- Floor of an eyepiece's prism housing, which swings to suit the user's eye spacing.
- Datum: the light beam, which is also the swing axis; z = 0 on the fixed face it turns on.
- From below, a hollow hub screws in with an M18 x 1 thread between z = 1.85 and 4.8. A 40 N spring washer pulls the seat down.
- A 3 mm pin, 10 mm long, at (0, -19) must hang 4.4 mm below to limit the swing.
- An 18 mm prism cluster is cemented on top, reaching x = 27.6 and y = 27.6.
- A cover wraps the edge and stands on the top. Its recess has radius 32.5 mm about (1.5, 4), a flat at x = -14 and corners of 8.5 mm (lower) and 19.5 mm (upper). Three M2 screws enter from the side at z = 3, square to the edge: at 2 degrees on the large arc, 215 on the lower corner and 135 on the upper, each about its own arc's centre.
- The left eye needs the mirror image.
- 6,000 a year, half for each eye.

Left and right differ only by a mirror image, and a flat plate turned over is its own mirror image. One piece therefore serves both eyes, provided nothing in it has a top or bottom. The M18 thread and the pin's hole go right through, and the three M2 holes lie at mid-thickness.

A 6 mm plate of 6061 gives the hub its 3 mm of thread. It leaves 2 mm of metal above and below each M2 hole and holds 5.6 mm of the pin. The pin's hole is reamed to 2.98 mm for a press fit.

The outline follows the cover's recess 0.15 mm inside it all round, so the painted cover drops on without forcing. It is laser cut, as a flat shape with curved corners needs no tooling, then drilled, reamed, tapped and tumbled. Black anodising keeps stray light down and gives the turning face a hard skin.

The part in CadQuery (millimetres):

```python
"""Swivel seat."""

from math import cos, radians, sin, sqrt
import cadquery as cq

SEAT_T = 6
SWIVEL_PIN = 19
COVER_R = 34
COVER_X = 1.5
COVER_Y = 4
COVER_FLAT = 15.5
COVER_LIP = 1.5
COVER_CORNERS = (10, 21)
SEAT_INSET = COVER_LIP + 0.15


def polar(r, angle):
    return cq.Vector(r * cos(radians(angle)), r * sin(radians(angle)))


def corner_centre(r, up):
    """Centre of a rounded corner between the cover's circle and its flat."""
    x = r - COVER_FLAT
    return cq.Vector(x, COVER_Y + up * sqrt((COVER_R - r) ** 2 - (x - COVER_X) ** 2))


def cover_plan(inset):
    """A circle with a flat toward the other eye."""
    middle = cq.Vector(COVER_X, COVER_Y)
    low, high = [corner_centre(r, up) for r, up in zip(COVER_CORNERS, (-1, 1))]
    low_end, high_end = [middle + (c - middle).normalized() * (COVER_R - inset) for c in (low, high)]
    flat = inset - COVER_FLAT
    return (
        cq.Workplane("XY")
        .moveTo(flat, low.y)
        .lineTo(flat, high.y)
        .tangentArcPoint((high_end.x, high_end.y), relative=False)
        .tangentArcPoint((low_end.x, low_end.y), relative=False)
        .tangentArcPoint((flat, low.y), relative=False)
        .close()
    )


def cover_screws(inset):
    """Place and direction of the three screws round the cover's foot."""
    spots = [(cq.Vector(COVER_X, COVER_Y), COVER_R, 2)]
    for r, up, angle in zip(COVER_CORNERS, (-1, 1), (215, 135)):
        spots.append((corner_centre(r, up), r, angle))
    return [(centre + polar(r - inset, angle) + cq.Vector(0, 0, SEAT_T / 2), angle) for centre, r, angle in spots]


# M2 tapped hole, 5 deep, with its mouth at the origin and running toward -x
screw_hole = (
    cq.Workplane("XY")
    .polyline([(0.5, 0), (0.5, 1), (-5, 1), (-5, 0.8), (-5.8, 0.8), (-6.28, 0)])
    .close()
    .revolve(360, (0, 0, 0), (1, 0, 0))
)

# M18 thread and reamed swivel pin hole, both right through
seat = (
    cover_plan(SEAT_INSET)
    .extrude(SEAT_T)
    .faces(">Z")
    .workplane(origin=(0, 0, SEAT_T))
    .hole(18)
    .moveTo(0, -SWIVEL_PIN)
    .hole(2.98)
)

for place, angle in cover_screws(SEAT_INSET):
    seat = seat.cut(screw_hole.rotate((0, 0, 0), (0, 0, 1), angle).translate(place))

result = seat
```
